- Seals a vacuum blood tube at 17 kPa absolute, lets a needle through, and closes again behind it.
- Datum: the tube's rim. The bore there is 10.5 mm with a 0.5 mm rounded edge, narrowing half a degree a side.
- The stopper hangs in a cap. The cap's shoulder has an 11.2 mm opening, and its top face is 0.9 mm above the rim.
- Over the shoulder is a pocket 13.7 mm wide, with sixteen splines reaching in to 12.7 mm. They must drive the stopper round against 150 N mm.
- A ring with a 7 mm hole closes the pocket 3.9 mm above the rim.
- Needle: up to 0.9 mm thick and 0.6 mm off the axis.
- The seal must break before 8.2 mm of lift; opening and reclosing by hand take at most 50 N.
- A high fill comes to 12 mm below the rim.
- Blood contact, 25 kGy. Yearly need: 50 million.

A plug larger than its hole is the whole seal. At 11.3 mm it is squeezed 0.8 mm at the rim. The straight land ends about 5 mm below the rim, and a 2.5 mm nose tapering to 9.9 mm finds the mouth. The plug ends 8.0 mm down, 4 mm above a high fill, and lets go by about 7 mm of lift. With siliconised rubber I expect 19 N to open and about 40 N to close, both to be tested.

The needle should cross little rubber, so a well from above and a hollow from below leave a 2.5 mm diaphragm. Its flat middle is about 3 mm wide, and the needle's far side reaches 0.6 + 0.45 = 1.05 mm from the axis. Coring from both ends also evens the cure.

The head is plain and round, 13.5 mm across, so the splines bite 0.4 mm at any angle. At 3.2 mm high in a 3.0 mm space it is held tight.

It is compression moulded and parted round the head, so no flash reaches the plug.

The model, in CadQuery:

```python
"""Stopper. Its origin lies in the face that rests on the cap's shoulder."""

import cadquery as cq

TUBE_D = 12.5
TUBE_WALL = 1  # at the rim
MOUTH_D = TUBE_D - 2 * TUBE_WALL
INSIDE_R = 0.3
HEAD_D = 13.5  # leaves room to bulge between the splines
HEAD_HEIGHT = 3.2
PLUG_D = MOUTH_D + 0.8
LAND_LENGTH = 6.4
NOSE_D = 9.9
NOSE_LENGTH = 2.5
NOSE_R = 2  # blends the nose into the land
PLUG_LENGTH = LAND_LENGTH + NOSE_LENGTH
WELL_D = 6.6
WELL_DEPTH = 2
DIAPHRAGM = 2.5
DIAPHRAGM_D = 4
HOLLOW_D = 5.5
STOPPER_R = 0.5


def round_corners(sketch, radius, *points):
    """Fillet the corners of a sketch that lie nearest the given points."""
    for point in points:
        corner = cq.selectors.NearestToPointSelector((*point, 0))
        sketch = sketch.reset().vertices(corner).fillet(radius)
    return sketch.reset()


floor_z = HEAD_HEIGHT - WELL_DEPTH
roof_z = floor_z - DIAPHRAGM
head = [(HEAD_D / 2, 0), (HEAD_D / 2, HEAD_HEIGHT)]
well = [(WELL_D / 2, HEAD_HEIGHT), (DIAPHRAGM_D / 2, floor_z)]
hollow = [(DIAPHRAGM_D / 2, roof_z), (HOLLOW_D / 2, -PLUG_LENGTH)]
nose, land, root = (NOSE_D / 2, -PLUG_LENGTH), (PLUG_D / 2, -LAND_LENGTH), (PLUG_D / 2, 0)

section = cq.Sketch().polygon(
    [*hollow, nose, land, root, *head, *well, (0, floor_z), (0, roof_z), hollow[0]]
)
section = round_corners(section, STOPPER_R, *head, *well, *hollow, nose)
section = round_corners(section, INSIDE_R, root)
section = round_corners(section, NOSE_R, land)

result = cq.Workplane("XZ").placeSketch(section).revolve(360, (0, 0, 0), (0, 1, 0))
```
